A pod set on a carrier plate must show its presence by pushing this plunger down into a light beam. No wire reaches the plate.

Heights count from the plate's underside; the plate is 8 mm thick.
- The plate has a Ø11 pocket, 6.5 mm deep from below, then a Ø8 hole to the top.
- A guide under the plate continues the Ø11 bore down to a floor at −6.8, 1.2 mm thick, with a Ø8 hole.
- The spring stands on that floor: Ø10.5 outside, 0.5 mm wire, 14 mm free length.
- A seated pod's pad lies at +11.5.
- The beam, Ø2, is centred at −16.6. It must be clear without a pod and fully blocked with one.
- The plate travels over a cable clip whose top is at −21.2. A plunger pushed in by hand must not reach it.

The spring gives about 1.3 N. Cleanroom, no lubricant. Yearly volume: 150.

With no lubricant allowed, the plunger itself has to slide well, so it is turned from acetal rod. Its Ø7.8 stems run in the Ø8 holes with 0.2 mm of play.

Free, it reaches from −12.5 to +17.5. The lower end then stays about 3 mm above the beam. A pod at +11.5 pushes it down 6 mm to −18.5, which covers the whole beam with 0.9 mm over.

A Ø10.6 collar does two jobs: the spring presses under it, and it stops against the plate's pocket at the top. Below it a Ø9 step fits inside the spring, whose bore is 9.5 mm. That step lands on the guide's floor after 7 mm, 1 mm more than a pod needs. Pushed by hand, the end therefore stops at −19.5, still 1.7 mm above the clip. Chamfered ends let it enter the holes easily.

The model, in build123d:

```python
"""Plunger."""

from build123d import *

LEAD = 0.5
CARRIER_T = 8
PIN_H = 14.5
PIN_DATUM = PIN_H - 13
PLUNGER_D, PLUNGER_OUT = 8, 4.5
POD_PAD = PIN_DATUM + 2  # a pod's sensing pads lie 2 over the datum plane (SEMI E47.1)
PLUNGER_PUSH, PLUNGER_STROKE = 6, 7  # a seated pod pushes it through the beam, 1 short of its stop
PLUNGER_TOP, PLUNGER_COLLAR, PLUNGER_COLLAR_T, PLUNGER_PLAY = POD_PAD + PLUNGER_PUSH, 10.6, 1.5, 0.2
PLUNGER_STEP = 9  # this step inside the spring lands on the guide's floor
GUIDE_H = 8
GUIDE_FLOOR = 1.2
COLLAR_SEAT = CARRIER_T - 1.5


def outline(points, plane=Plane.XY):
    """A face through corners (x, y) or (x, y, radius)."""
    with BuildSketch() as shape:
        with BuildLine():
            Polyline(*[p[:2] for p in points], close=True)
        make_face()
        for x, y, r in [p for p in points if len(p) == 3]:
            fillet(shape.vertices().sort_by_distance((x, y, 0))[0], r)
    face = shape.face()
    return plane * (face if face.normal_at().Z > 0 else -face)


def turned(start, outside, inside=(), lead=LEAD):
    """The half section of a turned piece. outside and inside: (diameter, z where it ends) from start on. Outside corners get a lead-in."""
    def stairs(steps):
        ends = [start, *[z for _, z in steps]]
        return [(d / 2, z) for (d, _), a, b in zip(steps, ends, ends[1:]) for z in (a, b)]

    corners = stairs(outside) + stairs(inside or [(0, outside[-1][1])])[::-1]
    points = []
    for a, b, c in zip(corners[-1:] + corners, corners, corners[1:] + corners[:1]):
        back, on = Vector(a) - Vector(b), Vector(c) - Vector(b)
        size = min(lead, round(0.3 * min(back.length, on.length), 1))
        if b[0] > 0 and on.cross(back).Z > 0 and size > 0.1:
            points += [tuple(Vector(b) + way.normalized() * size)[:2] for way in (back, on)]
        else:
            points.append(b)
    return outline(points, Plane.XZ)


d = PLUNGER_D - PLUNGER_PLAY
with BuildPart() as plunger:
    revolve(turned(-GUIDE_H - PLUNGER_OUT, [(d, GUIDE_FLOOR - GUIDE_H + PLUNGER_STROKE), (PLUNGER_STEP, COLLAR_SEAT - PLUNGER_COLLAR_T), (PLUNGER_COLLAR, COLLAR_SEAT),
                                            (d, CARRIER_T + PLUNGER_TOP)]), Axis.Z)

result = plunger.part
```
